Large polycarbonate guards hang in front of a cast aluminium frame. At every fixing point something has to set their distance and let them grow with heat.

- The pane is 12 mm thick, with Ø15 holes, and stands 14 mm off the frame.
- One M8 screw passes through each point into the frame, tightened to 1.5 kN. A Ø28 washer lies under its head; its bore opens to Ø11 toward the pane.
- The clamping force must not pinch the pane.
- The outermost holes are 1,040 mm from the pane's middle. Allow for pane and frame warming together by 30 °C.
- Machine hall, occasional splashes.
- 720 a year.

To keep the force off the pane, the screw must clamp metal all the way. I turn a stepped sleeve from 6061-T6 bar: a body Ø24 and 14 mm long sets the distance, and a neck Ø12 passes through the pane. Extruded sheet may be 5% thicker, 12.6 mm: a neck of 12.1 mm, enough for a pane of exactly 12 mm, would end 0.5 mm short, and the washer would clamp the pane. So the neck is 12.7 mm long and the total length 26.7 mm. The thickest pane keeps 0.1 mm of play under the washer, and one of exactly 12 mm keeps 0.7 mm.

Around the neck the Ø15 hole leaves 1.5 mm. Against the aluminium frame, polycarbonate grows by 1,040 × (0.000065 − 0.000023) × 30 = 1.3 mm at the outermost holes, so it can move if the neck is centred. But the Ø9 bore lets the sleeve sit 0.5 mm off the screw's middle, and then only 1.0 mm is left. I therefore ask the pane's designer to drill its holes Ø16, which leaves 1.5 mm even there. If the pane alone warmed, 22 °C would use up the play.

The bore is Ø9 for the M8 screw. The neck's end is chamfered to Ø11.4 and the washer's bore opens to Ø11, so they touch on only π × (5.7² − 5.5²) = 7 mm². There 1.5 kN presses with 213 MPa, below the alloy's yield of about 275 MPa. Full torque for an M8 screw would crush this edge.

The model, in CadQuery, shows the sleeve without the pane:

```python
"""Pane spacer."""

import cadquery as cq

CLEAR = {2.5: 2.9, 3: 3.4, 4: 4.5, 5: 5.5, 6: 6.6, 8: 9, 10: 11, 12: 13.5}  # ISO 273
LEAD = 0.3  # lead-in chamfer
PANE_T, PANE_GAP = 12, 14  # all panes are polycarbonate
PANE_NECK = 12

SPACER_LONG = PANE_GAP + 1.05 * PANE_T + 0.1  # extruded sheet may be 5% thicker

spacer = (
    cq.Workplane("XY")
    .circle(24 / 2)
    .extrude(PANE_GAP)
    .faces(">Z")
    .edges()
    .chamfer(LEAD)
    .faces(">Z")
    .workplane()
    .circle(PANE_NECK / 2)
    .extrude(SPACER_LONG - PANE_GAP)
    .faces(">Z")
    .workplane()
    .hole(CLEAR[8])
    .faces("<Z or >Z")
    .edges()
    .chamfer(LEAD)
)

result = spacer
```
